- Upright inside a robot's hollow torso; it holds a router, cables and a plate of plugs, and must stand without touching the shell.
- Datum: top of the body plate, on the column's axis.
- Below: body plate, 4 thick, four 5.5 holes on a 30 square, M5 × 16 screws from underneath.
- Above: plug plate, 2 thick, underside at height 290, the same hole pattern, M5 × 12 screws.
- Front: router shelf, M5 screws at heights 123 and 269.
- Rear: cable clips, one M5 screw each, at 146 and 181.
- Clip and shelf heights may shift when a site needs another router.
- Load: a lead tugged sideways at the top with 50 N; the router weighs 0.6 kg.
- Humid air. 20 a year.

Fixings on two sides, at heights that may change, suit a slotted profile better than a drilled tube. The column is a 290 mm length of 40 × 40 extrusion in 6063-T6, with an 8 mm slot on every side. Shelf and clips hang on slot nuts and slide to any height, so the sides need no drilling.

The profile has a screw port in each corner, and these lie on the 30 mm square that both plates use. All four are tapped M5, 14 mm deep, at both ends. The lower screws use 12 mm of thread and the upper ones 10 mm.

A 50 N tug at the top gives 50 × 0.29 = 14.5 N m at the foot. Shared by two screws across 30 mm, that is about 240 N each, which M5 threads in aluminium carry easily. Sawing and tapping are the only operations.

The model, in FreeCAD:

```python
"""Column."""

import FreeCAD as App
import Part
from FreeCAD import Vector

PITCH = {3: 0.5, 4: 0.7, 5: 0.8, 6: 1, 8: 1.25}  # ISO coarse threads


def grid(wide, deep, x=0, y=0):
    return [(x + i * wide / 2, y + j * deep / 2) for j in (-1, 1) for i in (-1, 1)]


COLUMN = 40
COLUMN_L = 290
COLUMN_BORE = 6.8
COLUMN_HOLES = grid(30, 30)
COLUMN_THREAD = 14
GROOVE_MOUTH, GROOVE_LIP, GROOVE_W, GROOVE_DEEP, GROOVE_FLOOR = 8.2, 4.5, 20, 12.2, 10  # 40 series, slot 8


def column_groove():
    mouth, wide, lip, floor = GROOVE_MOUTH / 2, GROOVE_W / 2, COLUMN / 2 - GROOVE_LIP, COLUMN / 2 - GROOVE_DEEP
    side = [(mouth, COLUMN), (mouth, lip), (wide, lip), (wide, floor + wide - GROOVE_FLOOR / 2), (GROOVE_FLOOR / 2, floor)]
    points = [Vector(x, y, 0) for x, y in side[::-1] + [(-x, y) for x, y in side]]
    return Part.Face(Part.makePolygon(points + points[:1])).extrude(Vector(0, 0, COLUMN_L))


column = Part.makeBox(COLUMN, COLUMN, COLUMN_L, Vector(-COLUMN / 2, -COLUMN / 2, 0))
column = column.makeFillet(3, [e for e in column.Edges if abs(e.Length - COLUMN_L) < 1e-6])

groove = column_groove()
cuts = [groove.rotated(Vector(0, 0, 0), Vector(0, 0, 1), 90 * i) for i in range(4)]
cuts.append(Part.makeCylinder(COLUMN_BORE / 2, COLUMN_L))
cuts += [Part.makeCylinder((5 - PITCH[5]) / 2, COLUMN_L, Vector(x, y, 0)) for x, y in COLUMN_HOLES]
column = column.cut(cuts)

column = column.cut([
    Part.makeCylinder(5 / 2, COLUMN_THREAD, Vector(x, y, z))
    for z in (0, COLUMN_L - COLUMN_THREAD)
    for x, y in COLUMN_HOLES
])

result = column
Part.show(result)
```
